- This is the lowest length of a soft finger's airtight sleeve, where the sleeve enters the finger's rigid base.
- Datum: the finger's back, at the top of the base; x toward the grip, z along the finger.
- Base: a recess 3 mm deep, 26.2 mm wide and 19.8 mm from back to front, with corner radii of 2.5 mm at the back and 3.5 mm in front.
- Above z 1.5 the sleeve runs on in the next length, which bends with the finger.
- A stiff block fills the inside and is made to suit. It is bonded by silicone dispensed through a front slot, 13 mm wide, from z 0.2 to 2.8.
- A glass cloth strip, 0.3 mm thick and 23 mm wide, starts in the back wall at z -2.5. It has six 1.5 mm holes in a row at z -0.7 and must be held there. From z 1.05 up it has a window 16 mm wide, which keeps it 0.5 mm clear of a second bonding slot, in the back of the next length.
- Vacuum inside: 80 kPa below atmosphere.
- Thirty a year.

Any joint between lengths would leak or tear, so this ring is moulded as one with the rest of the sleeve. It is pressed round a mandrel in 30 Shore A silicone, which the bending lengths above need.

The ring is 4.5 mm high: 3 mm stand in the base's recess, which it fills, and 1.5 mm show above. The front and side walls are 1 mm thick. The back wall is 2 mm, because it has to bury the cloth. The cloth lies 1.2 mm from the outside, with 0.5 mm of silicone over it inside.

The sleeve is pressed in two layers, one on each side of the cloth. They meet through the six holes as small pegs, in the foot of the cloth's window, and below the strip's end, which stops 0.5 mm above the recess's floor. So the cloth can't pull out at the root, and no cut edge meets the air.

The lower half of the bonding slot notches the front wall from z 0.2 up. The upper half belongs to the next length.

The part in FreeCAD (millimetres):

```python
"""Finger skin A."""

import math
import FreeCAD as App
import Part
from FreeCAD import Vector

LAYER, FABRIC_T = 0.5, 0.3  # the skin is two layers with the fabric between them
FINGER_L, FINGER_SUNK = 93, 3
FINGER_WIDTHS = [(0, 26), (FINGER_L, 20.5)]  # station, width
FINGER_DEPTHS = [(-3, 19.8), (4.5, 19.8), (17.5, 21), (56, 18.7), (FINGER_L, 15.5)]  # station, depth
SKIN, BACK_WALL = 2 * LAYER, 2
BACK_R, FRONT_R = 2.5, 3.5
GAP = (11, 13.5)  # station, length at the front
BACK_WINDOW = (4.3, 5.5, 15)  # station, height, width
FRONT_WINDOW = (1.5, 2.6, 13)
GAP_BACK = 2  # length of each gap at the fabric
AIR_X = 11
FABRIC_X, FABRIC_MARGIN, FABRIC_ENDS = BACK_WALL - LAYER - FABRIC_T, 1.5, (LAYER - FINGER_SUNK, 91.5)
KEY_D, KEY_PITCH, KEY_ROOT_Z = 1.5, 3.5, -0.7  # row of holes through which the skin's layers grip the cloth at the root
FACE_W = 33


def between(rows, at):
    """The value at a place, on straight lines through the rows."""
    (a, p), (b, q) = next((pair for pair in zip(rows, rows[1:]) if at <= pair[1][0]), rows[-2:])
    return p + (q - p) * (at - a) / (b - a)


def rounded_wire(points, radii):
    """A closed outline with an arc at each corner."""
    arcs = []
    for i, p in enumerate(points):
        u = (points[i - 1] - p).normalize()
        v = (points[(i + 1) % len(points)] - p).normalize()
        half = u.getAngle(v) / 2
        r = radii[i]
        reach = r / math.tan(half)
        middle = p + (u + v).normalize() * (r / math.sin(half) - r)
        arcs.append((p + u * reach, middle, p + v * reach))
    edges = []
    for i, (start, middle, end) in enumerate(arcs):
        edges.append(Part.Arc(start, middle, end).toShape())
        edges.append(Part.LineSegment(end, arcs[(i + 1) % len(arcs)][0]).toShape())
    return Part.Wire(edges)


def finger_section(back, front, inset=0.0):
    """The finger across its length, on the plane from one station at its back to another at its front."""
    depth = between(FINGER_DEPTHS, front)
    slope = (front - back) / depth
    x0, x1 = (inset + BACK_WALL - SKIN if inset else 0), depth - inset
    z0, z1 = back + slope * x0, back + slope * x1
    y0, y1 = (between(FINGER_WIDTHS, z) / 2 - inset for z in (z0, z1))
    points = [Vector(x0, -y0, z0), Vector(x1, -y1, z1), Vector(x1, y1, z1), Vector(x0, y0, z0)]
    back_r, front_r = BACK_R - inset, FRONT_R - inset
    return rounded_wire(points, [back_r, front_r, front_r, back_r])


def finger_form(inset):
    """The finger's first wedge, from its sunk end to the first gap."""
    at, length = GAP
    low = finger_section(-FINGER_SUNK, -FINGER_SUNK, inset)
    high = finger_section(at - GAP_BACK / 2, at - length / 2, inset)
    return Part.makeLoft([low, high], True, False)


def fabric_half(z):
    return between(FINGER_WIDTHS, z) / 2 - FABRIC_MARGIN


def finger_keys():
    """y, z of the keying holes in a finger's cloth."""
    count = int(2 * (fabric_half(KEY_ROOT_Z) - KEY_D) / KEY_PITCH) + 1
    return [((k - (count - 1) / 2) * KEY_PITCH, KEY_ROOT_Z) for k in range(count)]


def make_fabric():
    """One strip of glass cloth in the back wall, from inside the interface to the tip: it bends but doesn't stretch, and so is the hinge of every gap.
    Its windows are larger than the skin's, so that no cut edge meets the air."""
    start, end = FABRIC_ENDS
    outline = Part.makePolygon([
        Vector(FABRIC_X, -fabric_half(start), start),
        Vector(FABRIC_X, fabric_half(start), start),
        Vector(FABRIC_X, fabric_half(end), end),
        Vector(FABRIC_X, -fabric_half(end), end),
        Vector(FABRIC_X, -fabric_half(start), start),
    ])
    fabric = Part.Face(outline).extrude(Vector(FABRIC_T, 0, 0))
    at, high, wide = BACK_WINDOW
    high, wide = high + 2 * LAYER, wide + 2 * LAYER
    fabric = fabric.cut(Part.makeBox(FABRIC_T + 2, wide, high, Vector(FABRIC_X - 1, -wide / 2, at - high / 2)))
    for y, z in finger_keys():
        fabric = fabric.cut(Part.makeCylinder(KEY_D / 2, FABRIC_T + 2, Vector(FABRIC_X - 1, y, z), Vector(1, 0, 0)))
    return fabric


def make_skin():
    """The length of the finger's skin that moves with the first wedge: a seamless moulding round its cloth."""
    skin = finger_form(0).cut(finger_form(SKIN))
    # the slit through which the wedge is bonded in
    at, high, wide = FRONT_WINDOW
    skin = skin.cut(Part.makeBox(FACE_W / 2, wide, high, Vector(AIR_X, -wide / 2, at - high / 2)))
    skin = skin.cut(make_fabric())
    # the next length begins at the middle of the slit
    skin = skin.cut(Part.makeBox(40, 40, 20, Vector(-10, -20, at)))
    return skin.removeSplitter()


result = make_skin()
Part.show(result)
```
